5,000 times a year, a cabinet's base needs its right-hand end, which closes the plinth and carries up to about 300 N from the side above, shared with a foot under the front rail. Measured from the plinth's front outer corner and its underside, the 15 mm bottom board has its edge 12 mm inside the outer face and its underside 42 mm up; the front rail, 57 mm high, 18 thick and bevelled 8 mm down by 9 in along its top outer edge, meets this piece at 45°; and an 18 mm thick rear rail butts against its inner face, ending flush at 368 mm. Corner blocks send 3.5 mm screws 14 mm into it at 36 mm back, 27 up, and at 332 back, 15 up, and a 15 mm glide with a 5 mm stem 9 mm long sits at 294 mm.

The front rail sets the section, because height, thickness and bevel must run round the corner unbroken. The piece is MDF, 368 mm long, mitred at the front and square at the rear. It is glued bare and painted with the base.

A rebate 15 mm high and 6 deep in the inner top edge takes the bottom board. The board rests on the 6 mm ledge and finishes flush with the rail's top. Between bevel and rebate a 3 mm land is left, which is thin, but it is glued to the board's edge along its length.

The 18 mm thickness lets the 15 mm glide sit wholly on the rail. Its stem hole is 5 mm across and 10 deep. The block screws get 2.5 mm pilots 15 mm deep, which stop 3 mm short of the show face.

CAD program (OpenSCAD, mm):

```openscad
/*
Plinth right.

x runs forward from the middle of the length, so the plinth's front outer corner is at x = 184.
y runs up from the underside, and z inward from the outer face.
*/

$fn = 96;

DEPTH = 356;
BOARD = 15;
PLINTH_H = 57;
PLINTH_T = 18;
PLINTH_OUT = 12;
BEVEL_RUN = 9;
BEVEL_DROP = 8;
FOOT_Y = 282;
STEM_D = 5;  // a foot's ribbed stem is tapped into its rail
STEM_L = 9;
BATTEN = 36;  // width of corner blocks
BLOCK_STAGGER = 6;  // a block's two screws pass above and below its middle
LONG_SCREW_L = 50;
LONG_PILOT = 2.5;
SPARE = 1;  // a blind hole is this much deeper than what goes in
PLINTH_W = DEPTH + PLINTH_OUT;
UNDER_H = PLINTH_H - BOARD;
WELL_W = PLINTH_W - 2 * PLINTH_T;
WELL_Y = (DEPTH - PLINTH_OUT) / 2;
LEFT = -1;
RIGHT = 1;
BOTH = [LEFT, RIGHT];

length = PLINTH_W;
eps = 0.01;

// A plinth rail takes one screw from the block at each end, and the stems of its feet.
module plinth_holes(well, feet) {
    screw_depth = LONG_SCREW_L - BATTEN + SPARE;
    for (s = BOTH)
        translate([s * (well - BATTEN) / 2, UNDER_H / 2 + s * BLOCK_STAGGER, PLINTH_T - screw_depth])
            cylinder(h = screw_depth + eps, d = LONG_PILOT);

    for (x = feet)
        translate([x, -eps, PLINTH_T / 2])
            rotate([-90, 0, 0])
                cylinder(h = STEM_L + SPARE + eps, d = STEM_D);
}

module rail() {
    rotate([90, 0, 90])
        linear_extrude(length, center = true)
            polygon([
                [0, 0],
                [PLINTH_H - BEVEL_DROP, 0],
                [PLINTH_H, BEVEL_RUN],
                [PLINTH_H, PLINTH_OUT],  // rebate, glued tight to the bottom's edge
                [UNDER_H, PLINTH_OUT],
                [UNDER_H, PLINTH_T],
                [0, PLINTH_T],
            ]);
}

module mitre() {
    translate([0, PLINTH_H + eps, 0])
        rotate([90, 0, 0])
            linear_extrude(PLINTH_H + 2 * eps)
                polygon([
                    [RIGHT * (length / 2 + eps), -eps],
                    [RIGHT * (length / 2 + eps), PLINTH_T + eps],
                    [RIGHT * (length / 2 - PLINTH_T - eps), PLINTH_T + eps],
                ]);
}

difference() {
    rail();
    mitre();
    plinth_holes(WELL_W, [RIGHT * (WELL_Y - FOOT_Y)]);
}
```
